- End stop for the sliding arm of a small linear axis. Two per axis, 600 a year.
- It sits in a blind pocket in an aluminium block: 7 mm bore, 4.5 mm deep from the block's face. A groove of 7.8 mm diameter and 1.5 mm width begins 1 mm above the floor.
- A flat aluminium plate on the arm lands on it squarely, and must first touch it 2.5 mm before the block's face.
- The drive can press the plate on with 270 N. Fast crashes aren't its job; the motor normally stops the arm first.
- Dry, indoors. It must stay in when the arm backs off, and be replaceable without glue.

It has to give a little, hold itself in and come out again, which suits a plug of polyurethane elastomer. At 600 a year a mould doesn't pay, so it is turned and parted from rod.

The body is 7 mm in diameter and 7 mm long: 4.5 mm in the pocket and 2.5 mm outside. The outer end is left flat and full, so 270 N spread over 38.5 mm² is 7 MPa. A barb of 7.7 mm diameter snaps into the groove. Its front is a slope that squeezes through the bore, and its back is a square step that catches. It ends 0.1 mm short of the groove's edge, so it can spring open fully. A 0.5 mm chamfer on the inner end starts it in the bore.

CAD program (CadQuery, mm):

```python
"""Buffer."""

import cadquery as cq

LEAD_IN = 0.5
BUFFER_D = 7
BUFFER_T = 7
BARB_D, BARB_W, BARB_AT, BARB_PLAY = 7.8, 1.5, 1, 0.1  # the groove that the buffer's barb snaps into, from the pocket's floor

body, barb, back = BUFFER_D / 2, (BARB_D - BARB_PLAY) / 2, BARB_AT + BARB_W - BARB_PLAY

result = (
    cq.Workplane("XZ")
    .polyline([
        (0, 0), (body - LEAD_IN, 0), (body, LEAD_IN), (body, BARB_AT), (barb, back - LEAD_IN), (barb, back),
        (body, back), (body, BUFFER_T), (0, BUFFER_T),
    ])
    .close()
    .revolve(360, (0, 0, 0), (0, 1, 0))
)
```
